One bracket carries the right end of a robot's swinging bumper. All positions are from the 8 mm pivot rod's axis. The floor plate's underside is 30 mm below it, its front edge 13 mm behind, with M4 screws from above at 24 and 43 mm behind, 17 and 13 mm inward of the bracket's inner side. The bumper's arm swings 0.5 mm beside that side, and its stop, an M4 screw, belongs 29 mm behind and 59 below. A 15 mm spring ends 60 mm behind, 46.5 below and 14 inward, pushing with 25 N. A microswitch on two M2 screws, 9.5 mm apart, sits 28 mm behind and 82 below, and needs 1 mm of height adjustment each way. A full-thrust collision can put 100 N on the stop.

Pivot, stop, spring and switch must keep their places relative to one another, so they all share one plate: 3 mm aluminium 5052-H32, laser-cut, folded twice and powder-coated black. The five round holes are masked from the powder: 0.1 mm on their walls would take up the play of the rod and of the spring's and the stop's M4 screws, and keep the press nuts out.

The plate rises ahead of the floor plate's edge to the pivot's 8.2 mm hole. One fold makes a 33 mm long flange under the floor plate, with two holes for M4 press nuts, as the screws come from above. The other makes the spring's seat, 17 mm high, with a 4.2 mm hole for the screw that centres the spring. Both folds go inward.

At the stop, 29 mm below the floor plate, the arm pushes with 100 N square to its 66 mm radius from the pivot: 90 N back and 44 N up. It pulls the pivot down with the same 44 N, 29 mm further forward. Together that is 90 × 29 + 44 × 29 = 3,890 N·mm. Even if only the flange's 33 mm of plate bears it, that is 3,890 / 544 mm³ = 7 MPa. The flange itself is the weaker section. The plate tips about the flange's rear end, 26 mm behind the front screw, and pulls down with 3,890 / 26 = 150 N, 18.5 mm outward of that screw: 2,770 N·mm. If only the front half of the flange bears it, less the nut's hole, that is 2,770 / 16.65 mm³ = 166 MPa, still under the sheet's yield of about 190 MPa.

The switch's two holes are upright slots that allow 1.2 mm up and down, so it can be set to trip before the arm meets its stop.

CAD program (CadQuery, mm):

```python
"""Right bumper bracket, drawn from the pivot's axis at the plate's inner side.

The constants and the fasteners' places are the robot's: x from its middle, y toward its back, z up from the ground.
"""

import math
import cadquery as cq

SIDES = (1, -1)
DECK_Z = 157
CLEAR = {2: 2.4, 3: 3.4, 4: 4.5, 5: 5.5, 6: 6.6, 8: 9}
CLINCH = {4: (5.4, 7.9, 2), 5: (6.4, 8.7, 2), 6: (8.7, 11, 4)}  # hole, body, height
PIVOT_Y = -7
PIVOT_Z = 187
ROD_D = 8
LUG_X = 247
LUG_T = 3
SPRING_X = 233
SPRING_Z = 140.5
SPRING_SEAT = 53
STOP_Y = 22
STOP_Z = 128
TAIL_Z = 114
SWITCH_Y = 21
SWITCH_END = 2
SWITCH_TRIP = 5
SWITCH_PRESSED = (SWITCH_END + SWITCH_TRIP) / 2  # it is set midway, so that the stop screws take the springs, and not the switch
SWITCH_PITCH, SWITCH_SET = 9.5, 1.2  # its screws; it can be set this far up and down
LEVER_Y = 7.6
LEVER_L = 16
SWITCH_Z = TAIL_Z - LEVER_Y - LEVER_L * math.sin(math.radians(SWITCH_PRESSED)) - 0.15

LUG_SCREWS = [(230, 17), (234, 36)]


def folded_section(plane, outer, end, t):
    """Sheet that goes on from the side plate and turns to -x, bent with an inside radius of one thickness."""
    start = outer - 2 * t - 1
    return (
        plane.moveTo(t, start)
        .lineTo(t, outer - 2 * t)
        .tangentArcPoint((-t, outer), relative=False)
        .lineTo(end, outer)
        .lineTo(end, outer - t)
        .lineTo(-t, outer - t)
        .tangentArcPoint((0, outer - 2 * t), relative=False)
        .lineTo(0, start)
        .close()
    )


def about_pivot(*points):
    return [(y - PIVOT_Y, z - PIVOT_Z) for y, z in points]


top, back = DECK_Z - 2 * LUG_T, SPRING_SEAT - LUG_T

side = (
    cq.Workplane("YZ")
    .polyline(about_pivot((PIVOT_Y - 8, PIVOT_Z), (PIVOT_Y - 8, top), (-2, top - 12), (-2, SWITCH_Z - 7), (back, SWITCH_Z - 7), (back, top), (1, top), (1, PIVOT_Z)))
    .threePointArc((0, 8), (-8, 0))
    .close()
    .extrude(LUG_T)
    .edges("|X")
    .edges("<Z")
    .fillet(4)
)
slots = (
    cq.Workplane("YZ")
    .pushPoints(about_pivot(*[(SWITCH_Y + way * SWITCH_PITCH / 2, SWITCH_Z) for way in SIDES]))
    .slot2D(2 * SWITCH_SET + CLEAR[2], CLEAR[2], 90)  # the switch is set in these
    .extrude(LUG_T)
)

flange = folded_section(
    cq.Workplane("XZ", origin=(0, 26.5 - PIVOT_Y, 0)), DECK_Z - PIVOT_Z, -25, LUG_T
).extrude(16.5, both=True)
seat = folded_section(
    cq.Workplane("XY", origin=(0, 0, SPRING_Z - PIVOT_Z)), SPRING_SEAT + LUG_T - PIVOT_Y, -22, LUG_T
).extrude(8.5, both=True)

rod_hole = cq.Workplane("YZ").circle((ROD_D + 0.2) / 2).extrude(LUG_T)
nut_holes = (
    cq.Workplane("XY", origin=(0, 0, DECK_Z - LUG_T - PIVOT_Z))
    .pushPoints([(x - LUG_X, y - PIVOT_Y) for x, y in LUG_SCREWS])
    .circle(CLINCH[4][0] / 2)
    .extrude(LUG_T)
)
seat_hole = (
    cq.Workplane("XZ", origin=(0, SPRING_SEAT + LUG_T - PIVOT_Y, 0))
    .center(SPRING_X - LUG_X, SPRING_Z - PIVOT_Z)
    .circle(4.2 / 2)
    .extrude(LUG_T)
)
stop_hole = (
    cq.Workplane("YZ")
    .pushPoints(about_pivot((STOP_Y, STOP_Z)))
    .circle(4.2 / 2)
    .extrude(LUG_T)
)

bracket = (
    side.cut(slots)
    .union(flange)
    .union(seat)
    .cut(rod_hole)
    .cut(nut_holes)
    .cut(seat_hole)
    .cut(stop_hole)
)

result = bracket
```
